Background: an eight-pole servo motor has a stator core 214 mm long, built from identical sheets. Design the sheet.

- Rotor: 69 mm across, with a 0.5 mm air gap; field in the gap about 0.5 T, alternating at 200 Hz.
- Winding: 36 slots, each with two coil sides of eighteen 0.8 mm wires, inside 0.25 mm film. Wires go in through the slot's mouth.
- Housing: aluminium, bored to 111.7 mm when cold. It must still grip the core at 114 °C and carry 19 N m.
- A screw's dog, 3.5 mm in diameter, enters from below to 54 mm from the axis and keys the core.
- The sheets are welded into a stack along the outside, and no bead may stand proud.
- About 1.28 million sheets a year.

Over a million sheets a year means a progressive die, in 0.5 mm M400-50A.

The outside is 111.9 mm, 0.2 over the housing's bore. Heat takes 0.12 mm of that grip, so 0.08 remains. The bore is 70 mm.

Teeth are 2.8 mm wide with parallel sides, so their flux density is even: 0.5 × 6.1 / 2.8 = 1.1 T, well short of saturation. The slots widen outward to a floor at 47 mm and hold about 48 mm². Thirty-six wires make 18 mm² of copper, a fill of 38%, which leaves room for film and for laying the coils in by hand. The 2.2 mm mouth passes the wires and keeps most of the tooth face.

Behind the slots are 9 mm of steel. Four grooves of 1.5 mm radius there take the weld beads below the surface. The notch for the dog is 3.7 mm wide.

CAD program (CadQuery, mm):

```python
"""Stator lamination."""

from math import cos, radians, tan
import cadquery as cq

STATOR_SEAT_D, STATOR_GRIP = 111.7, 0.2  # the housing is shrunk on at 200 C, and still grips at 114 C; its seat is held to the tight side
SHEET = 0.5
STATOR_D = STATOR_SEAT_D + STATOR_GRIP
STATOR_BORE = 70
SLOTS, TOOTH, SLOT_MOUTH, SLOT_TOP, SLOT_FLOOR, SLOT_CORNER = 36, 2.8, 2.2, 36.2, 47, 0.75
WELD_GROOVES, WELD_GROOVE_R = 4, 1.5
NOTCH_WIDE, NOTCH_FLOOR = 3.7, 54  # for the lock screw's dog


def lean(length, angle):
    return length * tan(radians(angle))


def slot_half(r):
    """Half the slot's width between parallel teeth."""
    return lean(r, 180 / SLOTS) - TOOTH / 2 / cos(radians(180 / SLOTS))


def slot_corners():
    """One slot on +x, as (x, y), opening into the bore."""
    side = [(STATOR_BORE / 2 - 1, SLOT_MOUTH / 2), (SLOT_TOP, SLOT_MOUTH / 2), (SLOT_TOP, slot_half(SLOT_TOP)), (SLOT_FLOOR, slot_half(SLOT_FLOOR))]
    return [(x, -y) for x, y in side] + side[::-1]


slot = (
    cq.Workplane("XY")
    .polyline(slot_corners())
    .close()
    .extrude(SHEET)
    .edges("|Z and >X")
    .fillet(SLOT_CORNER)
)
slots = (
    cq.Workplane("XY")
    .polarArray(0, 0, 360, SLOTS)
    .eachpoint(lambda loc: slot.val().moved(loc))
)
weld_grooves = (
    cq.Workplane("XY")
    .polarArray(STATOR_D / 2, 45, 360, WELD_GROOVES)
    .circle(WELD_GROOVE_R)
    .extrude(SHEET)
)
notch = (
    cq.Workplane("XY")
    .center(0, -NOTCH_FLOOR - NOTCH_WIDE / 2)
    .rect(NOTCH_WIDE, NOTCH_WIDE)
    .extrude(SHEET)
)
lamination = (
    cq.Workplane("XY")
    .circle(STATOR_D / 2)
    .circle(STATOR_BORE / 2)
    .extrude(SHEET)
    .cut(slots)
    .cut(weld_grooves)
    .cut(notch)
)

result = lamination
```
